We have to lift a gripper's sheet-metal bracket 56 mm above the plastic base plate that carries it on a seafloor rover.

Both are held by the same two M5 x 75 bolts, which pass the bracket's feet (6 mm of sheet in all), then this part, and screw into the 15 mm base. Take the front bolt as origin. The rear bolt stands 30.7 mm aft and 9.1 mm outboard. The side frame's wall is 38.8 mm outboard of the origin, and a cleat on the base begins 25 mm ahead of it. The base reaches 44 mm aft and 16 mm inboard.

The arm reaches forward and can be knocked up or down with 15 N·m. One of the bracket's two feet is drawn sideways as the two bolts across the arm are tightened. The part is always wet. Twenty a year.

The arm tries to tip this piece forwards or backwards, so what counts is a long foot. The base, the wall and the cleat allow a block 50 mm wide and 66 mm long, and I use that. The rear bolt then stands 53 mm from the front edge, so a downward knock of 15 N·m pulls on it with about 280 N. An upward one pulls on the front bolt, 43 mm from the rear edge, with about 350 N. An M5 bolt carries either easily.

It is a plain acetal block, milled to 56 mm high, with its upright corners rounded to 4 mm. Acetal does not corrode in the constant wet and keeps the bracket's metal apart from what lies below. A bent sheet stand would be lighter, but would flex under the arm.

The two through holes are 6.2 mm for 5 mm bolts. Over 56 mm of depth that slack lets both bolts find their threads in the base. The bolts clamp the whole stack, so the block needs no threads of its own.

The model, in build123d:

```python
"""Gripper riser.

The origin lies on the base, under the middle of the block; x runs inboard, y aft and z up. The front bolt stands at x = 8.8, y = -10.5.
"""

import math
from collections import namedtuple
from build123d import *

Z = Vector(0, 0, 1)
SHEET = 3
Drilling = namedtuple("Drilling", "at along d depth tap thread ream sink", defaults=(0, 0, 0, 0))


def plain(at, along, d, depth, sink=0):
    return Drilling(Vector(at), Vector(along), d, depth, sink=sink)


def drilled(holes):
    """What drills, taps, reamers and countersinks take out."""
    cutters = []
    for hole in holes:
        wide, point = hole.tap or hole.ream or hole.d, hole.d / 2 / math.tan(math.radians(59))
        mouth = [(hole.sink, -1), (hole.sink, 0), (wide, (hole.sink - wide) / 2)] if hole.sink else [(wide, -1)]
        shank = [(wide, hole.thread), (hole.d, hole.thread)] if hole.thread else []
        with BuildPart() as cutter:
            with BuildSketch(Plane.XZ):
                Polygon((0, -1), *[(d / 2, z) for d, z in mouth + shank], (hole.d / 2, hole.depth), (0, hole.depth + point), align=None)
            revolve(axis=Axis.Z)
        cutters.append(Plane(hole.at, z_dir=hole.along).location * cutter.part.solid())
    return cutters


WHEEL_D = 150
AXLE_HEIGHT = WHEEL_D / 2
RAIL_TOP = 32
FRAME_LOW = AXLE_HEIGHT + RAIL_TOP
ARM_AT = Vector(-130, -219, 222)
ARM_YAW = 16.5
SHELF_Z = 181
SHELF = Pos(ARM_AT.X, ARM_AT.Y, SHELF_Z) * Rot(0, 0, ARM_YAW)
SHELF_HOLES = [(-8, 62), (-8, 30)]
RISER_BOLTS = [(SHELF * Pos(x, y, 2 * SHEET)).position for x, y in SHELF_HOLES]
BASE_LOW, BASE_T = FRAME_LOW + SHEET, 15
BASE_TOP = BASE_LOW + BASE_T
RISER_AT, RISER = (-155, -182), (50, 66)
RISER_H = SHELF_Z - BASE_TOP
RISER_HOLES = [plain((p.X - RISER_AT[0], p.Y - RISER_AT[1], RISER_H), -Z, 6.2, RISER_H + 1) for p in RISER_BOLTS]

with BuildPart() as riser:
    with BuildSketch():
        RectangleRounded(*RISER, 4)
    extrude(amount=RISER_H)
    add(drilled(RISER_HOLES), mode=Mode.SUBTRACT)

result = riser.part
```
